- An upright plate on the centre line of a toy excavator. It ties the cab to the undercarriage.
- Datum: table level under the middle of the tracks, x rearward, z up.
- Chassis: top face at z = 17.5, 3 mm thick, with slots 19.8 x 2.92 mm centred at x = -27.5 and 48.5.
- Deck: lowered from above after the keel is in. It occupies z = 32 to 35, with a slit 3.2 mm wide that ends at x = 63.5 and solid wood behind that to x = 73.
- Cab floor: 3 mm thick, 101 mm long, centred at x = 7.5, z = 49. It slides in from the left and must not lift out.
- A 5 mm water tube crosses the centre line above the floor, between x = -25 and 28.
- Room: nothing above z = 56.
- Load: 2.1 N upward, when the toy is lifted by the cab.
- No glue, tools or dedicated tooling. 20,000 a year.

Lifting the cab must not pull the keel out of the chassis, so the press fit of its own tabs should not be the only hold. The plate is laser-cut from 3 mm plywood, which fits the chassis slots and needs no tooling.

Two tabs, 20 mm long, press into the 19.8 mm slots. At the rear a heel runs from x = 63 to 70 with its top at z = 32. The deck's solid end comes down over it and traps it.

The floor enters a slot 100.8 mm long, 0.2 mm less than the floor, and is held down by two hooks about 5 mm high. Between the hooks the plate is open from x = -28 to 30 for the tube. The longer hook reaches 28 mm from its root. Even with the whole 2.1 N at its tip it sees 2.1 x 28 / 12.7 mm³ = 4.6 MPa. The top ends at z = 55.5.

The part in CadQuery (millimetres):

```python
"""Keel, drawn lying flat: X is the brief's x, Y is its height z, and the thickness runs up from Z = 0, its middle on the toy's centre line."""

import cadquery as cq

SHEET = 3  # set to the measured thickness of each batch
GRIP = 0.2  # every slot is this much shorter than its tab: twice the laser's scatter, whatever the sheet's thickness
PINCH = 0.08  # light press across a tab, which no joint relies on
SLOT = SHEET - PINCH
LEAD = 0.5  # lead-in on tabs and slits
TRACK_H = 32
CHASSIS_Z = TRACK_H / 2
KEEL_FRONT, KEEL_TOP, KEEL_R, HOOK_R = -49, 55.5, 5, 2
KEEL_REAR, KEEL_HEEL = 63, 70  # the heel lies under the deck
KEEL_TAB, KEEL_PITCH = 20, 76
KEEL_GAP = (-28, 30)  # between the hooks, room for the boom tube
FLOOR_X, FLOOR_L, FLOOR_Z = 7.5, 101, 49
KEEL_X = (KEEL_FRONT + KEEL_HEEL) / 2


def tongue(length, span):
    """A strip along Y whose two ends are tabs with lead-ins."""
    return cq.Workplane("XY").rect(length, span).extrude(SHEET).edges("|Z").chamfer(LEAD)


foot = CHASSIS_Z + SHEET / 2
keel = (
    cq.Workplane("XY")
    .polyline([(KEEL_FRONT, foot), (KEEL_HEEL, foot), (KEEL_HEEL, TRACK_H), (KEEL_REAR, TRACK_H),
               (KEEL_REAR, KEEL_TOP), (KEEL_FRONT, KEEL_TOP)])
    .close()
    .extrude(SHEET)
    .edges("|Z and >Y")
    .fillet(KEEL_R)
)
for x in (KEEL_X - KEEL_PITCH / 2, KEEL_X + KEEL_PITCH / 2):
    keel = keel.union(tongue(KEEL_TAB, 2 * SHEET).translate((x, foot, 0)))

# The cab floor slides in sideways under two hooks
floor = cq.Workplane("XY").center(FLOOR_X, FLOOR_Z).rect(FLOOR_L - GRIP, SLOT).extrude(SHEET)
gap = (
    cq.Workplane("XY")
    .moveTo(KEEL_GAP[0], FLOOR_Z)
    .rect(KEEL_GAP[1] - KEEL_GAP[0], KEEL_TOP, centered=False)
    .extrude(SHEET)
)
keel = (
    keel.cut(floor)
    .cut(gap)
    .edges("|Z")
    .edges(cq.selectors.BoxSelector((KEEL_GAP[0] - 1, KEEL_TOP - 1, -1),
                                    (KEEL_GAP[1] + 1, KEEL_TOP + 1, SHEET + 1)))
    .fillet(HOOK_R)
)

result = keel
```
